This cover closes a pressure regulator and holds its spring. Heights start at the body's step, 32.8 to 34.5 mm in diameter, on which it is tightened.

- Body: M36x1.5 thread up to its top at 12.5 mm. A notch 6.7 mm wide and 3.5 mm deep cuts through the rim there.
- Diaphragm: a ring 32.4 mm wide and 1.3 mm thick, level with the step, must be held down. Air lifts with 824 N at 1.0 MPa, 1,240 N at proof.
- Spring: 17.5 mm wide; its 20 mm plate must stop at 2.3 mm.
- Nut: 17.6 mm across flats, slides from 23 to 37.5 mm without turning.
- Screw: a 16 mm washer pushes up at 40.5 mm with 424 N; a 9.9 mm shank passes through.
- Knob: bead 23.2 mm inside, at 26.4 mm; twelve inner ribs from 41.7 mm up. It lifts 3 mm to turn, and stays on.
- Panel: up to 3 mm thick, hole 30.5 mm, on the body's top under a 7.5 mm M30x1.5 nut. Relief air must still escape.

100,000 a year, 5 to 50 °C.

Two threads, a hexagonal guide, lock teeth and a snap ridge in one piece call for injection moulding, with slides for the threads. I use PA6-GF30 for stiffness under a standing load. Tightened to 10 Nm, the foot presses on the step with about 10 Nm / (0.2 × 36 mm) = 1,390 N, above the 1,240 N at proof. Nylon creeps, so this press fades with time and may fall below the air's lift. The M36 thread then still holds, with 1,240 N / (π × 34.4 mm × 7 mm / 2) = 3.3 MPa in shear. The foot lifts by about 1,240 N × 8 mm / (273 mm² × 3,000 MPa) = 0.01 mm, which the diaphragm's rubber edge, squeezed by 0.35 mm, takes up. A recess 1.3 mm deep holds the ring down.

The roof is 3 mm thick; at the washer's edge it shears with 424 N / (π × 16 × 3 mm) = 2.8 MPa. Below it the hexagon, 17.9 to 18.2 mm across flats, keeps the nut from turning. Six ribs stop the spring plate at 2.3 mm and guide the spring.

The M30 thread ends 10.5 mm above the body, just enough for 3 mm of sheet and the nut. Two 1.6 mm vents lie at 9.7 mm, below any panel, in slots that also take a peg spanner. From there the air passes through the 1 mm gap between shoulder and panel to the notch in the body's rim. Twelve teeth lock the knob, and a 23.8 mm ridge keeps its bead on.

CAD program (build123d, mm):

```python
"""Bonnet."""

from math import radians, tan
from build123d import *

BONNET_THREAD, BONNET_Z, PANEL_THREAD, NECK_Z, ROOF_Z, BONNET_TOP = 36, 13.5, 30, 39, 54, 57
SHOULDER_Z = 25
HEXAGON_Z = 36.5
SLIP_T = 1.3
KNOB_LIFT = 3
LOCK_TEETH = 12
NUT_AF = 17.6
DIAPHRAGM_Z = 12
RELIEF_LIFT = 1.5
PLATE_T = 1.5
PLATE_SEAT = 0.8
CUT = Mode.SUBTRACT


def slope(degrees):
    return tan(radians(degrees))


def spin(*points, on=Plane.XY, mode=Mode.ADD):
    """Revolves an outline of (radius, height) or (radius, height, corner radius) about the plane's normal."""
    with BuildSketch(Plane.XZ) as outline:
        Polygon(*[p[:2] for p in points], align=None)
        for r, z, corner in (p for p in points if len(p) == 3):
            fillet(outline.vertices().sort_by_distance((r, z, 0))[0], corner)
    add(on.location * Solid.revolve(outline.sketch.face(), 360, Axis.Z), mode=mode)


def rod(d, start, end, draft=0, at=(0, 0), on=Plane.XY, mode=Mode.ADD):
    """A round of diameter d at start, which narrows toward end by its draft."""
    spin((0, start), (d / 2, start), (d / 2 - abs(end - start) * slope(draft), end), (0, end), on=Plane(on.from_local_coords(at), on.x_dir, on.z_dir), mode=mode)


def both_sides(out):
    """Upright planes in front and behind, facing outward."""
    return Plane.XZ.offset(out), Plane.XZ.rotated((0, 0, 180)).offset(out)


shoulder, key, neck, roof, top = (z - BONNET_Z for z in (SHOULDER_Z, HEXAGON_Z, NECK_Z, ROOF_Z, BONNET_TOP))
with BuildPart() as bonnet:
    spin((14.4, SLIP_T), (16.3, SLIP_T), (16.35, 0), (17.15, 0), (17.15, 3.6), (BONNET_THREAD / 2, 4.5), (BONNET_THREAD / 2, shoulder), (PANEL_THREAD / 2, shoulder, 0.5),
         (PANEL_THREAD / 2, neck - 2.5), (14, neck - 1.5), (14, neck),
         (11.35, neck), (11.35, neck + KNOB_LIFT + 0.85), (11.92, neck + KNOB_LIFT + 1.42), (11.92, neck + 4.9),  # ridge that keeps the knob on
         (11.55, neck + 6.5), (11.45, roof - 0.5), (9.5, roof - 0.5), (9.4, top), (5.1, top), (5.1, roof), (8.15, roof), (8.2, roof - 2.7), (8.2, key), (10.2, key),
         (12, key - 2, 1.5), (12.1, shoulder - 0.5), (14.3, shoulder - 3, 1.5))
    with BuildPart():  # two detents with flat ramps, over which the knob's skirt springs oval
        spin((11, neck + 0.9), (11.35, neck + 0.9), (11.6, neck + 1.2), (11.75, neck + 1.9), (11.75, neck + 2.8), (11.6, neck + 3.5), (11.35, neck + 3.8), (11, neck + 3.8))
        Box(6, PANEL_THREAD, 2 * top, mode=Mode.INTERSECT)
    stop = DIAPHRAGM_Z + PLATE_SEAT + PLATE_T + RELIEF_LIFT - BONNET_Z
    with BuildPart(mode=Mode.PRIVATE) as rib:  # stops the spring plate and guides the spring
        for z, inner, outer, wide in ((stop, 9.35, 10.3, 2.2), (5, 9.32, 15, 2.26), (key + 0.2, 9.14, 13.5, 2.66)):
            with BuildSketch(Plane.XY.offset(z)):
                with Locations((inner, 0)):
                    Rectangle(outer - inner, wide, align=(Align.MIN, Align.CENTER))
        loft(ruled=True)
    with PolarLocations(0, 6):
        add(rib.part)
    for z, play in ((key, 0.3), (roof - 2.7, 0.15)):  # keys the nut
        with BuildSketch(Plane.XY.offset(z)) as hexagon:
            RegularPolygon(NUT_AF / 2 + play, 6, major_radius=False, rotation=30)
            fillet(hexagon.vertices(), 3.2 + play)
    loft(mode=CUT)
    with BuildSketch(Plane.XY.offset(roof - 0.5)):  # lock teeth
        with PolarLocations(10, LOCK_TEETH):
            Rectangle(2.3, 2.3)
    extrude(amount=top - roof + 0.5, taper=1)
    for side in both_sides(0):  # slots for a peg spanner; their vents lie under any panel, and open over the shoulder to the notch in the body's rim
        with BuildSketch(side.offset(BONNET_THREAD / 2)):
            with Locations((0, shoulder)):
                Rectangle(4.2, 6)
        extrude(amount=-2.4, taper=2, mode=CUT)
        rod(1.6, 16, 11, 1, at=(0, shoulder - 1.8), on=side, mode=CUT)

result = bonnet.part
```
